A mobile robot's wheel, with the motor inside it, turns on this fixed axle, which is held at its inboard end only.

Datum: axis at the tyre's middle; z outboard, −y down.

- z −75 to −37: carrier with a 16 mm groove; a plate clamps upward on a flat 7 mm below the axis.
- z −37 to −31: brake, 16.1 mm bore.
- z −26 to −16: bearing 17 x 35 x 10, held endways, with a DIN 471 circlip inboard.
- z 1 to 17: pressed stator, 18 mm bore, with a 5 x 5 x 12 key at z = 9, underneath, 3 mm deep.
- z 20 to 21: wave washer 12.3 x 17.
- z 21 to 29: floating bearing 12 x 28 x 8.
- Housing wall at z = 30.5.
- A 6.5 mm lead must get from between inner bearing and stator to beyond the carrier.
- Load at the tyre, radius 70: 350 N up, 210 N endways; 9 N m torque.

Everything here is round and concentric, so the axle is turned from C45 bar, 113 mm long, in steps that fall from a 22 mm collar toward both ends. The collar, z −16 to 1, is the stop for the inner bearing on one side and the stator on the other. Both bearing seats are 0.01 mm under size, so that the standing inner rings slide on.

The lead decides the inside. An 8 mm bore runs from the inboard end to z = −13. A 7.8 mm hole at 45 degrees meets it through the collar, where there is most metal; a 10 mm spot face gives its drill a square start. Outboard of that the shaft stays solid under the keyway.

The worst bending is at the carrier's edge: 350 x 37 + 210 x 70 = 27.7 N m. With bore and flat, the section there has about 350 mm³, which gives 79 MPa, low for C45. Flat and keyway are milled on the same side, so the key points straight down once the axle is clamped.

The model, in build123d:

```python
"""Motor shaft."""

import math
from build123d import *

WHEEL_Y = 178
HAT_Y = 122
CARRIER_SIZE = (132, 38, 34)
CLAMP_SIZE = (42, CARRIER_SIZE[1], 10)
PRESS = 0.04
SHAFT_D, SHAFT_END, SHAFT_FLAT, SHAFT_BORE = 16, -84, 7, 8
COLLAR_D, STATOR_SEAT_D, STATOR_SEAT_Z = 22, 18, 1
LEAD_HOLE_D, LEAD_HOLE_Z, LEAD_HOLE_ANGLE, SHAFT_BORE_END = 7.8, -16.5, 45, -13
LEAD_SPOT_D, LEAD_SPOT_AT = 10, 10.7  # the spot face on which that hole's drill starts, and its distance along the hole from the axis
KEY_W, KEY_L, KEY_Z, KEYWAY_DEPTH = 5, 12, 9, 3  # DIN 6885 key
INNER_BEARING, INNER_BEARING_Z = (17, 35, 10), -26  # 6003
OUTER_BEARING, OUTER_BEARING_Z = (12, 28, 8), 21  # 6001
BEARING_SLIDE = 0.01
CIRCLIP = (21, 16.2, 1)  # DIN 471 17 x 1
WAVE_WASHER = (17, 12.3, 1)  # as fitted; the 6001 slides on the shaft and is preloaded, the 6003 locates
STATOR_HUB_L = 16
UP = (Align.CENTER, Align.CENTER, Align.MIN)


def revolved(*profile):
    """A round body about Z from its (radius, z) corners."""
    with BuildPart() as body:
        with BuildSketch(Plane.XZ):
            with BuildLine():
                Polyline(*profile, close=True)
            make_face()
        revolve(axis=Axis.Z)
    return body.part


def ring(outside, bore, high):
    with BuildPart() as body:
        Cylinder(outside / 2, high, align=UP)
        Hole(bore / 2)
    return body.part


COLLAR_Z, SHAFT_TIP = INNER_BEARING_Z + INNER_BEARING[2], OUTER_BEARING_Z + OUTER_BEARING[2]


def shoulders(start, *steps):
    """A shaft's outline from a shoulder at start: (diameter, end) for each seat, each with a lead-in."""
    outline = []
    for d, end in steps:
        outline += [(d / 2, start), (d / 2, end - math.copysign(0.8, end - start)), (d / 2 - 0.4, end)]
        start = end
    return outline


SHAFT_INBOARD = [(COLLAR_D / 2, COLLAR_Z), *shoulders(COLLAR_Z, (INNER_BEARING[0] - BEARING_SLIDE, INNER_BEARING_Z - 4))[:2], *shoulders(INNER_BEARING_Z - 4, (SHAFT_D - 0.04, SHAFT_END))]
SHAFT_OUTBOARD = [(COLLAR_D / 2, STATOR_SEAT_Z), *shoulders(STATOR_SEAT_Z, (STATOR_SEAT_D + PRESS, STATOR_SEAT_Z + STATOR_HUB_L), (16, OUTER_BEARING_Z - WAVE_WASHER[2]), (OUTER_BEARING[0] - BEARING_SLIDE, SHAFT_TIP))]
FLAT_Z, FLAT_L = HAT_Y - WHEEL_Y, CLAMP_SIZE[1] + 0.4
CIRCLIP_GROOVE = (CIRCLIP[1], INNER_BEARING_Z - CIRCLIP[2] - 0.1, CIRCLIP[2] + 0.1)

with BuildPart() as shaft:
    add(revolved((SHAFT_BORE / 2, SHAFT_END), *SHAFT_INBOARD[::-1], *SHAFT_OUTBOARD, (0, SHAFT_TIP), (0, SHAFT_BORE_END), (SHAFT_BORE / 2, SHAFT_BORE_END)))
    add(Pos(0, 0, CIRCLIP_GROOVE[1]) * ring(COLLAR_D, CIRCLIP_GROOVE[0], CIRCLIP_GROOVE[2]), mode=Mode.SUBTRACT)
    with Locations((0, -SHAFT_FLAT, FLAT_Z)):
        Box(SHAFT_D, SHAFT_D, FLAT_L, align=(Align.CENTER, Align.MAX, Align.CENTER), mode=Mode.SUBTRACT)
    with BuildSketch(Plane.XZ.offset(STATOR_SEAT_D / 2 - KEYWAY_DEPTH)):
        with Locations((0, KEY_Z)):
            SlotOverall(KEY_L, KEY_W, rotation=90)
    extrude(amount=KEY_W, mode=Mode.SUBTRACT)
    with Locations(Pos(0, 0, LEAD_HOLE_Z) * Rot(LEAD_HOLE_ANGLE, 0, 0)):
        Cylinder(LEAD_HOLE_D / 2, COLLAR_D, align=UP, mode=Mode.SUBTRACT)
        with Locations((0, 0, LEAD_SPOT_AT)):
            Cylinder(LEAD_SPOT_D / 2, COLLAR_D, align=UP, mode=Mode.SUBTRACT)

result = shaft.part
```
